The top of a student microscope's eyepiece: it holds the eye lens and is what the pupil looks into.
- Datum: the end face of the upper tube, 20.5 mm in outside diameter, with an internal M17 x 0.5 thread 5.5 mm deep.
- The eye lens is 6 mm in diameter with a 1.5 mm rim, its flat face up and 1.5 mm above the datum.
- Below it hangs a plastic spacer with the second lens. Its spigot is 13.44 mm in diameter and 3 mm long, and its 13.9 mm shoulder must sit 4.5 mm below the datum.
- Both lenses and the spacer must come away with this part when it is unscrewed.
- Pupils' fingers grip it, and their eyes come close. It must not reflect stray light.
- 20,000 are needed a year.

Concentric seats for lens, thread and spacer call for a turned part. Aluminium (6061) cuts cleanly and is light at the top of the tube; black lacquer kills reflections.

The flange is 23.5 mm across, 1.5 mm proud of the tube all round, and ribbed for grip. It is 2.7 mm thick. The lens lies in a 6.1 mm pocket 1.5 mm deep, which puts its flat face at the right height against a 1.2 mm web. A short cone leads it in.

The eye hole is 4.6 mm, so a ledge of about 0.7 mm backs the lens, and it flares to 6 mm towards the eye.

Below the flange, a 4.5 mm boss carries the M17 x 0.5 thread, with a relief so that the flange seats flat. Its 13.5 mm bore takes the spacer's spigot, and its end face sets the shoulder. Lens and spacer are cemented in, so nothing drops out.

The model, in FreeCAD:

```python
"""Eye cap. It seats on the upper tube. Eye lens and spacer are cemented in it, so the eyepiece comes out as one."""

import math

import FreeCAD as App
import Part
from FreeCAD import Vector

TUBE_THREAD = 17
CAP_D = 23.5
CAP_T = 2.7
CAP_BOSS = 4.5
CAP_BOSS_BORE = 13.5
EYE_HOLE = 4.6
EYE_CONE = 0.7
EYE_LEAD_IN = 0.3
EYE_LENS = (6, 10, 1.5)


def knurl(body, d, z0, z1, count, deep=0.25):
    """Cuts straight ribs into a rim."""
    x = d / 2
    profile = Part.makePolygon([
        Vector(x - deep, 0, z0),
        Vector(x + 0.1, -deep - 0.1, z0),
        Vector(x + 0.1, deep + 0.1, z0),
        Vector(x - deep, 0, z0),
    ])
    groove = Part.Face(profile).extrude(Vector(0, 0, z1 - z0))
    grooves = [groove.rotated(Vector(0, 0, 0), Vector(0, 0, 1), i * 360 / count) for i in range(count)]
    return body.cut(grooves)


RELIEF_W, RELIEF = 1.1, 0.4
RIM_FILLET = 0.4

m, r, seat = TUBE_THREAD / 2, CAP_D / 2, EYE_LENS[0] / 2 + 0.05
outside = Part.makePolygon([
    # threaded boss
    Vector(CAP_BOSS_BORE / 2, 0, 0),
    Vector(CAP_BOSS_BORE / 2, 0, -CAP_BOSS),
    Vector(m - 0.4, 0, -CAP_BOSS),
    Vector(m, 0, 0.4 - CAP_BOSS),
    Vector(m, 0, -RELIEF_W),
    Vector(m - RELIEF, 0, -RELIEF_W),
    Vector(m - RELIEF, 0, 0),
    # rim
    Vector(r, 0, 0),
    Vector(r, 0, CAP_T - RIM_FILLET),
])
bend = RIM_FILLET * (1 - math.sqrt(0.5))
rim_arc = Part.Arc(
    Vector(r, 0, CAP_T - RIM_FILLET),
    Vector(r - bend, 0, CAP_T - bend),
    Vector(r - RIM_FILLET, 0, CAP_T),
).toShape()
inside = Part.makePolygon([
    Vector(r - RIM_FILLET, 0, CAP_T),
    # eye hole
    Vector(EYE_HOLE / 2 + EYE_CONE, 0, CAP_T),
    Vector(EYE_HOLE / 2, 0, CAP_T - EYE_CONE),
    Vector(EYE_HOLE / 2, 0, EYE_LENS[2]),
    # lens seat with its lead-in
    Vector(seat, 0, EYE_LENS[2]),
    Vector(seat, 0, EYE_LEAD_IN),
    Vector(seat + EYE_LEAD_IN, 0, 0),
    Vector(CAP_BOSS_BORE / 2, 0, 0),
])
section = Part.Face(Part.Wire(outside.Edges + [rim_arc] + inside.Edges))
cap = section.revolve(Vector(0, 0, 0), Vector(0, 0, 1), 360)
cap = knurl(cap, CAP_D, 0, CAP_T, 84)

result = cap
Part.show(result)
```
